- Supports the floor of a switchgear cradle at one of its four fixing screws.
- The floor is laser-cut from 2.5 mm S235 sheet and zinc plated. Its underside hangs 2.5 mm above the switchboard's shelf, because the side plates stand on the shelf.
- An M6 screw passes through a 7 mm hole in the floor, on the pad's axis, into the shelf.
- Load: the screw's clamping force, about 20.1 mm² × 450 MPa = 9 kN.
- The pad must stay in place while the cradle is carried and set down.
- Indoors. 3,000 cradles a year need 12,000 pads.

Without support, the M6 screw would pull the floor down through the 2.5 mm gap and bend it. A plain ring fills the gap. It is exactly as thick as the floor, so it is laser-cut from the same S235 sheet and needs no stock of its own.

The bore of 7 mm repeats the floor's hole, so the screw has the same play in both. The outside of 20 mm gives π / 4 × (20² − 7²) = 276 mm² of bearing face. The screw's 9 kN then press with 33 MPa, far below the yield point of S235.

The ring is welded under the floor, so it cannot get lost when the cradle is moved, and both are plated together afterwards. It is tumbled first to take off the burr, since it has to lie flat on floor and shelf.

The part in OpenSCAD (millimetres):

```openscad
// Floor pad.

$fn = 96;

floor_z = 2.5;
fixing_d = 7;
floor_pad_d = 20;  // a pad under each hole bears on the shelf
eps = 0.01;

difference() {
    cylinder(d = floor_pad_d, h = floor_z);
    translate([0, 0, -eps])
        cylinder(d = fixing_d, h = floor_z + 2 * eps);
}
```
